In a robot's track tensioner, an M12 screw pulls a sliding fork forward through a coil spring, and this piece must guide the spring, give its front end a seat, and stop the fork solidly when the track pulls back. The spring is 28 mm outside and 16.8 inside. It stands between a flat on a fixed bar and this piece's seat, 100 mm apart at the stop, pushes with 1720 N there, and runs out by 14 mm when the track slackens. Two thin M12 nuts, 18 mm across flats, bear on the front. Hard reversing pulls with up to 4.7 kN. Mud gets in; 600 a year are needed.

Guide, seat and stop share one axis, so one turned piece does all three: a tube on the screw with a flange at its front end.

The tube's length sets the stop. At 100 mm its plain end meets the bar just as the spring reaches its fitted length, and further pull goes through steel instead of the coils. Its 12.2 mm bore slides on the M12 screw. The outside is 16 mm, which leaves 0.4 mm all round inside the spring. That makes a wall of 1.9 mm. At the stop the spring still carries 1720 N of the 4700, which leaves 2980 N for the plain end. Inside its chamfers this bears on 48 mm²: 2980 / 48 = 62 MPa, low for C45.

The flange is 28 mm across, as wide as the spring, and 3 mm thick. The nuts back it out to 9 mm radius, close to the coils' mean radius of 11.2, so it bends little. It is turned against the tailstock, drilled and parted off, then zinc plated.

The part in CadQuery (millimetres):

```python
"""Recoil sleeve. It guides the spring, seats it on its flange, and is the fork's stop against the track's pull."""

import cadquery as cq

EDGE = 0.5
RECOIL_D = 28
RECOIL_LENGTH = 100
RECOIL_SLEEVE, RECOIL_FLANGE, SCREW_BORE = 16, 3, 12.2

flange = (
    cq.Workplane("XY", origin=(0, 0, RECOIL_LENGTH))
    .circle(RECOIL_D / 2)
    .extrude(RECOIL_FLANGE)
    .edges("%CIRCLE")
    .chamfer(0.3)
)

guide = (
    cq.Workplane("XY")
    .circle(RECOIL_SLEEVE / 2)
    .extrude(RECOIL_LENGTH)
    .faces("<Z")
    .edges()
    .chamfer(EDGE)
    .union(flange)
    .faces(">Z")
    .workplane()
    .hole(SCREW_BORE)
)

# both mouths of the bore
guide = guide.edges("%CIRCLE").edges(cq.selectors.RadiusNthSelector(0)).chamfer(0.3)

result = guide
```
